- Top or bottom member of a black-framed glass door, 258 mm wide. Two per door, 20,000 a year.
- Datum: the door's outer edge and back face.
- It meets an upright, 20 × 20 mm outside, at a right angle at each end. The joints should look closed from the front.
- In each corner lies a flat steel angle, 16.5 mm wide and 3.42 mm thick, with an M3 thread 10 mm from the outer edge and 21.8 mm from the corner.
- The pane is 4 mm thick and weighs 1.5 kg. Its edge lies 14.5 mm from the outer edge, its middle 15.1 mm from the back face.
- The pane's soft gasket is 5.6 mm wide, with fins that spread to 7.1 mm and a bead that reaches 1.6 mm past the glass. It laps the glass by 5.5 mm.
- Steam and splashes.

The same profile has to hold glass, hide a corner angle and meet its neighbours neatly, so I extrude it in 6063 aluminium, 20 × 20 mm, cut both ends at 45 degrees and powder coat it black.

The glass channel is 6.6 mm wide and 7 mm deep. The gasket's body passes freely while its fins fold against the walls. The bead is squeezed by 0.1 mm on the channel's floor, and so the pane braces the frame.

Behind the channel is a hollow 16.8 mm wide. Two ribs and a raised seat leave a slot of 3.72 mm there, so the steel angle has 0.3 mm of play and cannot drop away from its screw.

The back wall is 2.2 mm thick at the seat, to take an M3 countersink. The screw holes are 22 mm from the corner, 0.2 mm farther than the thread in the angle. As the screws go down, their cones pull the mitre together.

The part in FreeCAD (millimetres):

```python
"""Door rail."""

import FreeCAD as App
import Part
from FreeCAD import Vector

WIDTH = 260
REVEAL = 1
DOOR_WIDTH = WIDTH - 2 * REVEAL
PROFILE = 20
WALL, BACK_WALL, WEB, SCREW_WEB = 1.6, 2.2, 1.6, 3.2  # the web is thicker in part, for the hinge screws in an upright of the same profile
PANE_LAP = 5.5
PANE_ROOM = 1.5
CHANNEL, CHANNEL_DEPTH = 6.6, PANE_LAP + PANE_ROOM
WEB_Y = PROFILE - WALL - CHANNEL - WEB
KEY_T = 3.42
KEY_PLAY = 0.3
KEY_SEAT, RIB, RIB_REACH = 13, 1.4, 1.5  # the key slides between a raised seat on the back wall and two ribs
KEY_SCREW = 22  # from the corner
M3_HEAD = 6.3
M3_COARSE = 3.6  # ISO 273, leaves room for the draw


def rounded_bar(x, y, width, height, radius, length):
    """A bar along z with rounded edges, its section's low corner at (x, y)."""
    bar = Part.makeBox(width, height, length, Vector(x, y, -length / 2))
    return bar.makeFillet(radius, [e for e in bar.Edges if e.BoundBox.ZLength > length / 2])


def frame_bar(length):
    """The door's extrusion: x from its outer edge, y from its back face."""
    bar = rounded_bar(0, 0, PROFILE, PROFILE, 0.8, length)
    bar = bar.cut(rounded_bar(WALL, WALL, PROFILE - 2 * WALL, WEB_Y - WALL, 0.4, length))
    bar = bar.fuse(rounded_bar((PROFILE - KEY_SEAT) / 2, 0, KEY_SEAT, BACK_WALL, 0.4, length))
    for x in (WALL, PROFILE - WALL):
        bar = bar.fuse(
            rounded_bar(x - RIB_REACH, BACK_WALL + KEY_T + KEY_PLAY, 2 * RIB_REACH, RIB, 0.4, length)
        )
    bar = bar.cut(
        rounded_bar(
            WALL,
            WEB_Y + SCREW_WEB,
            PROFILE - CHANNEL_DEPTH - 2 * WALL,
            CHANNEL + WEB - SCREW_WEB,
            0.4,
            length,
        )
    )
    bar = bar.cut(rounded_bar(PROFILE - CHANNEL_DEPTH, WEB_Y + WEB, PROFILE, CHANNEL, 0.4, length))
    bar = bar.removeSplitter()
    mouth = App.BoundBox(
        PROFILE - 0.1, WEB_Y + WEB - 0.1, -1,
        PROFILE + 0.1, WEB_Y + WEB + CHANNEL + 0.1, 1,
    )
    return bar.makeFillet(0.5, [e for e in bar.Edges if mouth.isInside(e.CenterOfMass)])  # the channel's mouth


def key_screws(length):
    """Centres (x, z) of the corner screws in the back of a frame member."""
    return [(PROFILE / 2, s * (length / 2 - KEY_SCREW)) for s in (-1, 1)]


length = DOOR_WIDTH

mitred = Part.Face(
    Part.makePolygon(
        [
            Vector(0, 0, -length / 2),
            Vector(PROFILE, 0, PROFILE - length / 2),
            Vector(PROFILE, 0, length / 2 - PROFILE),
            Vector(0, 0, length / 2),
            Vector(0, 0, -length / 2),
        ]
    )
).extrude(Vector(0, PROFILE, 0))

result = frame_bar(length).common(mitred)

for x, z in key_screws(length):
    centre, inward = Vector(x, 0, z), Vector(0, 1, 0)
    hole = Part.makeCylinder(M3_COARSE / 2, BACK_WALL, centre, inward)
    sink = Part.makeCone(M3_HEAD / 2, 0, M3_HEAD / 2, centre, inward)
    result = result.cut(hole.fuse(sink))

result = result.removeSplitter()
Part.show(result)
```
